Hold a camera's carrier board upright at the front of a robot car, 20,000 a year. Datum: midway between two M3 posts at y ±9.5, on their tops; x forward, z up.

The board is 36 x 36 mm. The centre of its back is at x 11.8, z 23.2, and it leans back 2°. Seen on the board, across (along +y) and up from its centre, M2 screws sit at (-15, ±15) and (15, ±11.5). Behind it, a six-pin header row 16.5 below centre and a four-pin row 16.5 above must stay open for plugs, at 2.54 mm pitch. Solder tails of two eight-pin rows stand out at 11.4 above and below, centred at -4.5 across.

When the car hits a chair leg, the lens takes about 36 N backward at y -8.5, z 25. It must not crack, and it must not short the tails. Indoor use.

The knock decides the material. ABS sheet is tough and insulates; acrylic would crack, and metal could short the tails. One 3 mm piece, laser cut and bent hot, joins posts and board without a further joint.

The foot is 32 wide and the upright 36 wide, to match the board. The bend has a 3 mm inside radius, and slot corners are rounded to 1 mm, so that no sharp notch starts a crack.

The lower header lies so close to the foot that its 16 mm slot runs into the bend. There 32 - 16 = 16 mm of width remains. With the lens 21 mm above that section, 36 x 21 / (16 x 3² / 6) = 31.5 MPa on average, and more on the lens's side. ABS bears about 40 briefly, so it should hold, with little to spare; a crash test must confirm it.

The upper header has its own slot, and two slots of 20 x 2.2 mm clear the solder tails.

The part in FreeCAD (millimetres):

```python
"""Camera bracket. Of tough sheet, with no sharp inside corner: the camera takes the knock when the car runs into something."""

import FreeCAD as App
import Part
from FreeCAD import Vector
from math import cos, radians, sin

PITCH = 2.54  # 0.1 inch headers
M3_CUT, M2_CUT = 3.4, 2.4  # screw holes in laser-cut sheet
SHEET = 3
CAMERA_POST_Y = 9.5
FOOT_BACK, FOOT_W, BEND_X, LEAN = 6, 32, 6.4, 2
BEND_R = SHEET
UPRIGHT_W, UPRIGHT_H, UPRIGHT_CORNER, SHOULDER_ANGLE, NOTCH_R = 36, 37.5, 1.5, 80, 1
CARRIER_UP = 17
CARRIER_SCREWS = [(x, s * y) for x, y in ((-15, 15), (15, 11.5)) for s in (1, -1)]
HEADER_Y, DRIVE_WAYS, SERIAL_WAYS = 6.5 * PITCH, 6, 4
DRIVE_SLOT, SERIAL_SLOT, HEADER_SLOT_H = DRIVE_WAYS * PITCH + 0.8, SERIAL_WAYS * PITCH + 0.8, 3.2
SOCKET_X = -4.5
SOCKET_Y = 4.5 * PITCH
TAIL_SLOT = (20, 2.2)


def bend_plane(angle):
    """The section through the camera bracket's bend, that far round from the foot; z runs on along the sheet."""
    a = radians(angle)
    axes = App.Rotation(Vector(0, 1, 0), Vector(-sin(a), 0, cos(a)), Vector(cos(a), 0, sin(a)), "ZXY")
    return App.Placement(Vector(BEND_X, 0, BEND_R + SHEET), axes)


BEND_END = bend_plane(90 + LEAN)
CARRIER_PLANE = BEND_END * App.Placement(Vector(0, -BEND_R - SHEET, CARRIER_UP), App.Rotation(Vector(1, 0, 0), 90))
HEADER_SLOT_ANGLE = 64  # where the lower header's slot begins in the bend


def bend(start, width):
    """The bend's sheet at that width, from the start angle to the upright."""
    plane = bend_plane(start)
    inner, outer = -BEND_R, -BEND_R - SHEET
    corners = [(-width / 2, outer), (width / 2, outer), (width / 2, inner), (-width / 2, inner), (-width / 2, outer)]
    section = Part.Face(Part.makePolygon([plane.multVec(Vector(x, y, 0)) for x, y in corners]))
    return section.revolve(Vector(BEND_X, 0, BEND_R + SHEET), Vector(0, -1, 0), 90 + LEAN - start)


def header_slot(length, y):
    """A slot with rounded corners, through the upright."""
    slot = Part.makeBox(length, HEADER_SLOT_H, SHEET, Vector(-length / 2, y - HEADER_SLOT_H / 2, -SHEET))
    return slot.makeFillet(NOTCH_R, [e for e in slot.Edges if abs(e.CenterOfMass.z + SHEET / 2) < 1e-6])


def tail_slot(x, y):
    """A slot with round ends, through the upright."""
    length, width = TAIL_SLOT
    r = width / 2
    h = length / 2 - r
    z = -SHEET
    a, b = Vector(x - h, y - r, z), Vector(x + h, y - r, z)
    c, d = Vector(x + h, y + r, z), Vector(x - h, y + r, z)
    outline = Part.Wire([
        Part.LineSegment(a, b).toShape(),
        Part.Arc(b, Vector(x + h + r, y, z), c).toShape(),
        Part.LineSegment(c, d).toShape(),
        Part.Arc(d, Vector(x - h - r, y, z), a).toShape(),
    ])
    return Part.Face(outline).extrude(Vector(0, 0, SHEET))


foot = Part.makeBox(BEND_X + FOOT_BACK, FOOT_W, SHEET, Vector(-FOOT_BACK, -FOOT_W / 2, 0))
foot = foot.makeFillet(UPRIGHT_CORNER, [
    e for e in foot.Edges
    if abs(e.CenterOfMass.x + FOOT_BACK) < 1e-6 and abs(e.CenterOfMass.z - SHEET / 2) < 1e-6
    and abs(abs(e.CenterOfMass.y) - FOOT_W / 2) < 1e-6
])
for y in (CAMERA_POST_Y, -CAMERA_POST_Y):
    foot = foot.cut(Part.makeCylinder(M3_CUT / 2, SHEET, Vector(0, y, 0)))

bracket = foot.fuse(bend(0, FOOT_W)).removeSplitter()
bracket = bracket.fuse(bend(SHOULDER_ANGLE, UPRIGHT_W)).removeSplitter()
bracket = bracket.cut(bend(HEADER_SLOT_ANGLE, DRIVE_SLOT)).removeSplitter()
for angle, width in ((SHOULDER_ANGLE, FOOT_W), (HEADER_SLOT_ANGLE, DRIVE_SLOT)):
    corners = [bend_plane(angle).multVec(Vector(s * width / 2, -BEND_R - SHEET / 2, 0)) for s in (1, -1)]
    edges = [min(bracket.Edges, key=lambda e: e.CenterOfMass.distanceToPoint(corner)) for corner in corners]
    bracket = bracket.makeFillet(NOTCH_R, edges)

upright = Part.makeBox(UPRIGHT_W, UPRIGHT_H, SHEET, Vector(-UPRIGHT_W / 2, -CARRIER_UP, -SHEET))
upright = upright.makeFillet(UPRIGHT_CORNER, [
    e for e in upright.Edges
    if abs(e.CenterOfMass.y - (UPRIGHT_H - CARRIER_UP)) < 1e-6 and abs(e.CenterOfMass.z + SHEET / 2) < 1e-6
])
for y, length in ((-HEADER_Y, DRIVE_SLOT), (HEADER_Y, SERIAL_SLOT)):
    upright = upright.cut(header_slot(length, y))
for y in (SOCKET_Y, -SOCKET_Y):
    upright = upright.cut(tail_slot(SOCKET_X, y))
for x, y in CARRIER_SCREWS:
    upright = upright.cut(Part.makeCylinder(M2_CUT / 2, SHEET, Vector(x, y, -SHEET)))

result = bracket.fuse(upright.transformed(CARRIER_PLANE.toMatrix())).removeSplitter()
Part.show(result)
```
